A control transformer needs an earthed screen between its supply and output windings, to drain fast interference. It lies on a paper barrier that is 111.6 × 83.4 mm outside with 26 mm corners and 91.4 mm tall. A second barrier of the same height is wound over it.

Take the barrier's centre as datum. Across the 83.4 mm width there is 1.3 mm of spare build on each side. The earth wire waits above the coil's top, 54 mm toward the front and 27 mm to one side.

Elsewhere keep 5 mm from the barriers' ends, for creepage. The core's flux induces 1.18 V in any closed turn round the coil. The screen carries no load current. We make 3,000 a year.

One turn of copper foil covers the winding and is cut and laid round by hand. It is 81.4 mm tall, which keeps the 5 mm at both ends.

The foil must not close on itself: 1.18 V round a ring of such low resistance would drive a very large current. So its ends lap by 10 mm with film between them. The screen is shaped as the room that foil, lap and film fill, 0.3 mm in the window.

For the earth wire, a flat copper tab 6 mm wide and 0.2 mm thick is soldered across the foil. It rises between the barriers to their top edge, under the wire's place. A round wire there would make a lump under the next winding; the flat tab stays within the screen's own thickness. The joint to the wire is made above, outside the coil.

The part in CadQuery (millimetres):

```python
"""Screen. One turn of foil. Its tab runs up between the barriers and is jointed to its wire inside the sleeve."""

import cadquery as cq

CORE_W = 168
CORE_H = 150
STACK = 72
LEG = CORE_W / 6
TONGUE, WINDOW_H = 2 * LEG, CORE_H - 2 * LEG
FRAME_H = 156
BOARD_T, WEDGE_T, END_PLAY = 1, 2, 0.6  # sheets are laced in until the wedges drive tight; drawn size on size
FORMER_T, FORMER_R, FORMER_PLAY = 1.5, 4, 0.3  # the bore is 0.6 over the tongue, as on an EI bobbin
COIL_H, COIL_X, COIL_R = WINDOW_H - 2 * BOARD_T - END_PLAY, 74, 51
FORMER_X, FORMER_Y = STACK / 2 + WEDGE_T + FORMER_T, TONGUE / 2 + FORMER_PLAY + FORMER_T
MARGIN = 5  # paper beyond the copper at each end, for 10 of creepage
COPPER_H = COIL_H - 2 * MARGIN
BUILD = {"secondary": 11.3, "inner barrier": 0.6, "screen": 0.3, "outer barrier": 0.6, "inner primary": 7.6, "outer primary": 4.3, "wrap": 0.5}
COIL_Y = FORMER_Y + sum(BUILD.values())
TAB_W = 6
POLES = 6
LINK_T = 1.5
LINK_Z = 10
BARREL_D = 4.1
LINK_TOP = FRAME_H + LINK_Z + LINK_T
FRONT_LEADS = [(-1, 0, "E", "screen", "Far sleeve"), (-1, 1, "18A", "secondary", "Long sleeve"), (-1, 2, "CT", "secondary", "Long sleeve"),
               (-1, 3, "18B", "secondary", "Long sleeve"), (-1, 4, "100V", "secondary", "Short sleeve"), (-1, 5, "110V", "secondary", "Short sleeve")]
SERIES_SHIFT = {"inner primary": 1.5, "outer primary": -1.5}  # side by side into the 240 V lug, which puts the two in series
FRONT_Y, START_Y = [27 - 10 * k for k in range(POLES)], 31  # the primary starts just outside the barriers
EXIT_Y = {-1: FRONT_Y, 1: [START_Y, *FRONT_Y[1:]]}
LUG_Z = LINK_TOP + BARREL_D / 2
LOOPS = {"Far sleeve": [(76, LUG_Z), (72, 136), (54, 132)], "Long sleeve": [(76.5, LUG_Z), (76, 125.5), (42, 131.5)],
         "Short sleeve": [(76.5, LUG_Z), (75, 125), (49.5, 132)], "Rear sleeve": [(75.5, LUG_Z), (75.5, 145), (67.5, 131)]}


def span(first, last=None):
    """Where a run of the coil's layers begins and ends, measured from the former."""
    names, builds = list(BUILD), list(BUILD.values())
    return sum(builds[:names.index(first)]), sum(builds[:names.index(last or first) + 1])


def outline(build):
    """Half length, half width and corner radius of the coil at this build."""
    share = build / (COIL_Y - FORMER_Y)
    return FORMER_X + share * (COIL_X - FORMER_X), FORMER_Y + build, FORMER_R + share * (COIL_R - FORMER_R)


def lead_exit(side, pole, net, winding, sleeve):
    """Where a lead leaves the top of the coil, under the end of its sleeve."""
    return side * LOOPS[sleeve][-1][0], EXIT_Y[side][pole] + (SERIES_SHIFT[winding] if net == "240V" else 0)


def block(build, height):
    """The coil, solid through, out to this build."""
    x, y, radius = outline(build)
    return cq.Workplane("XY").box(2 * x, 2 * y, height).edges("|Z").fillet(radius)


def layer(name, height):
    inner, outer = span(name)
    return block(outer, height).cut(block(inner, height))


# Drawn, like the windings, as the room it fills; its ends lap with film between them, so that it is no shorted turn
tab = (
    cq.Workplane("XY")
    .center(*lead_exit(*FRONT_LEADS[0]))
    .circle(TAB_W / 2)
    .extrude(COIL_H / 2)
    .intersect(layer("screen", COIL_H))
)

result = layer("screen", COPPER_H).union(tab)
```
